- Carries the front bearing of a robot's waist roll axis, on the front of the pitch servo. Datum: where the two axes cross.
- Servo flanges at 15.5 mm left and right have M2.5 holes 15 mm in front of the datum, 4 mm above and 13 mm below it. Raised covers stand 2.25 mm out from the flanges, up to 11.5 mm in front of the datum.
- The servo's front is at 17.8 mm. A cable plug stands out there, centred 24 mm below the datum and 10 mm wide up and down.
- The bearing unit is 22 mm across and 3.25 mm thick. An M3 × 6 screw holds it, its head seated 1.5 mm outside this part. A fork passes 26.4 mm in front of the datum.
- Load: 29 N up or down at the bearing when the pitch servo stalls.
- Yearly need: two.

A shallow U of sheet reaches round the servo and puts a flat face square to the roll axis. It is 1.52 mm 5052-H32 aluminium, laser-cut and bent twice, which needs no special tool.

The web's outer face is 23.0 mm in front of the axes, so the 3.25 mm bearing unit leaves 0.1 mm to the fork. The M3 screw ends 4.5 mm behind that face, 0.7 mm short of the servo. A nut clinched into a 4.2 mm hole gives it thread that the thin sheet can't.

The legs are 31.2 mm apart inside, 0.1 mm clear of each flange. They stop 11.8 mm in front of the axis, just before the raised covers. The web ends 13.5 mm below the axis, above the plug, and only the ears run on to 17 mm, round the lower screws. The 29 N acts in the sheet's own plane, where it is stiff. Two 2.2 mm holes sit 10 mm below the bearing's centre, 19 mm apart.

CAD program (OpenSCAD, mm):

```openscad
// Waist idler plate. The origin is where the pitch and roll axes cross; the web lies at -z, which is the front, and +y points down.

$fn = 96;
eps = 0.01;

FIT = 0.1;  // each side, between a fork and the faces that it is screwed to
ROOM = 0.3;  // each side, round a servo's raised covers
CLEAR_2 = 2.2;
CLEAR_2_5 = 2.7;

// Robotis Dynamixel MX-28
flange = 15.5;  // middle to the screw flanges
cover_half = 11.5;
row_x = 15;
rows = [4, -13];
grip = flange + FIT;  // middle to the inner face of a cheek on the flanges

THIN = 1.52;
THIN_BEND = 1.6;
IDLER_PLATE_UP = 11;
IDLER_PLATE_DOWN = 13.5;
IDLER_PLATE_STAND = 6.5;
IDLER_PLATE_EAR = 4;
CLINCH_HOLE = 4.2;
IDLER_PLATE_HOLE = [9.5, 10];

web = -(row_x + IDLER_PLATE_STAND + THIN);  // the outer face of the idler plate, in front of the pitch servo
outer = grip + THIN;
bend_end = web + THIN + THIN_BEND;
edge = -cover_half - ROOM;
low = -rows[1] + IDLER_PLATE_EAR;
ear = bend_end + THIN;  // lower edge of the ears

// A U's outline, filled: half as wide as x, from z up to top, with rounded lower corners.
module trough(x, z, radius, top) {
    hull() {
        for (s = [-1, 1])
            translate([s * (x - radius), z + radius]) circle(radius);
        translate([-x, top - 1]) square([2 * x, 1]);
    }
}

// The section of a bent U, legs rising along +z.
module channel() {
    difference() {
        trough(outer, web, THIN_BEND + THIN, edge + 1);
        trough(grip, web + THIN, THIN_BEND, edge + 2);
    }
}

// The plate seen across x: y to the right, z up.
module side() {
    difference() {
        union() {
            translate([-IDLER_PLATE_UP, web - 1])
                square([IDLER_PLATE_UP + IDLER_PLATE_DOWN, ear - web + 2]);
            hull() {
                translate([-IDLER_PLATE_UP, ear])
                    square([IDLER_PLATE_UP + low, THIN]);
                for (y = [-IDLER_PLATE_UP + THIN, low - THIN])
                    translate([y, edge - THIN]) circle(THIN);
            }
        }
        for (y = rows)
            translate([-y, -row_x]) circle(d = CLEAR_2_5);
    }
}

module bore(x, y, d) {
    translate([x, y, web - eps]) cylinder(d = d, h = THIN + 2 * eps);
}

difference() {
    intersection() {
        translate([0, low + 1, 0])
            rotate([90, 0, 0])
                linear_extrude(IDLER_PLATE_UP + low + 2) channel();
        rotate([90, 0, 90])
            linear_extrude(2 * outer + 2, center = true) side();
    }
    bore(0, 0, CLINCH_HOLE);
    for (s = [1, -1])
        bore(s * IDLER_PLATE_HOLE[0], IDLER_PLATE_HOLE[1], CLEAR_2);
}
```
